We need the bare circuit board for a small drone's flight controller: outline, mounts and wire holes. Datum is the board's centre, with x towards the front right motor and y towards the front left one.

The mounts are the usual 25.5 mm square, parallel to x and y. Rubber grommets go in from the side; their groove is 0.8 mm wide and 3.7 mm across at the bottom. This craft uses three mounts, but owners move boards between craft, so provide all four.

The motors stand 32.5 mm out on each axis, in ducts 37 mm across, and the board must not cover the ducts. Each motor's leads end in a two-pole plug, whose socket has 0.32 mm pins at 1.25 mm. Battery and camera leads, two of each, leave near the rear corner, where x and y are negative. A receiver aerial is soldered on too. Quantity: 50,000 a year.

The grommet's groove fixes the thickness at 0.8 mm. FR4, etched and cut to outline, is stiff enough at that thickness and takes solder.

The ducts come to 32.5 − 18.5 = 14.0 mm from the centre. A 27.5 mm square reaches 13.75 mm, so it uses nearly all the room without covering them.

The 3.7 mm holes would cut through the square's edges, so each corner swells into a 5.7 mm ear with a 3.7 mm hole. A 2.8 mm mouth opens it outwards: the grommet squeezes in from the side and can't slip out by itself. Rounded tips and blends keep the ears free of sharp notches.

The four motor sockets sit 11 mm out towards their motors, with 0.5 mm holes for the 0.32 mm pins. The battery leads get 0.9 mm holes and the camera leads 0.6 mm holes, all near the rear corner. The aerial has a 0.6 mm hole of its own, well away from them.

The model, in CadQuery:

```python
"""Flight controller."""

import math
import cadquery as cq

MOUNT_PITCH = 25.5  # the whoop standard's square of mounts, parallel to the board's edges; the craft carries the whole board turned 45 degrees
POST_R = MOUNT_PITCH / math.sqrt(2)
PCB_T, FC_SIDE = 0.8, 27.5
EAR_D, EAR_HOLE, EAR_MOUTH, EAR_BLEND, EAR_TIP = 5.7, 3.7, 2.8, 1.0, 0.4
PLUG_IN, PLUG_ALONG = 11, 6.1  # the motor sockets under the board
MOTOR_SOCKETS = [(PLUG_IN, -PLUG_ALONG, 90), (-PLUG_ALONG, PLUG_IN, 0), (-PLUG_IN, PLUG_ALONG, 270), (PLUG_ALONG, -PLUG_IN, 180)]  # x, y, turn
PLUG_PITCH = 1.25
PLUG_PIN_HOLE = 0.5
PLUG_PIN_OFF = 0.45
BATTERY_PADS, BATTERY_HOLE = [(-10.4, -8.4), (-12.1, -6.5)], 0.9  # plus, minus
VIDEO_PADS, WIRE_HOLE = [(-7.7, -9.2), (-7.7, -7.0)], 0.6
AERIAL_PAD = (-1.9, 8.1)
HEADERS = [cq.Location((x, y, 0), (0, 0, 1), turn) * cq.Location((0, 0, 0), (0, 1, 0), 180) for x, y, turn in MOTOR_SOCKETS]


def socket_pins(place):
    """Where the pins of a socket meet a board, in the board's coordinates. On every socket pin 1 is plus, and it comes first."""
    return [(place * cq.Location((side * PLUG_PITCH / 2, PLUG_PIN_OFF, 0))).toTuple()[0][:2] for side in (1, -1)]


def flight_controller_blank():
    """A square with an open ear at each corner, into which a grommet is pushed."""
    return (
        cq.Workplane("XY")
        .rect(FC_SIDE, FC_SIDE)
        .extrude(PCB_T)
        .polarArray(POST_R, 45, 360, 4)
        .circle(EAR_D / 2)
        .extrude(PCB_T)
        .edges("|Z")
        .filter(lambda e: abs(max(abs(e.Center().x), abs(e.Center().y)) - FC_SIDE / 2) < 1e-4)
        .fillet(EAR_BLEND)
        .polarArray(POST_R, 45, 360, 4)
        .circle(EAR_HOLE / 2)
        .cutBlind(PCB_T)
        .polarArray(POST_R + EAR_D / 2, 45, 360, 4)
        .rect(EAR_D, EAR_MOUTH)
        .cutBlind(PCB_T)
        .edges("|Z")
        .filter(lambda e: math.hypot(e.Center().x, e.Center().y) > POST_R + EAR_HOLE / 2)
        .fillet(EAR_TIP)
    )


board = flight_controller_blank()
for points, d in ((BATTERY_PADS, BATTERY_HOLE), (VIDEO_PADS + [AERIAL_PAD], WIRE_HOLE),
                  ([pin for place in HEADERS for pin in socket_pins(place)], PLUG_PIN_HOLE)):
    board = board.faces(">Z").workplane(origin=(0, 0, PCB_T)).pushPoints(points).hole(d)

result = board
```
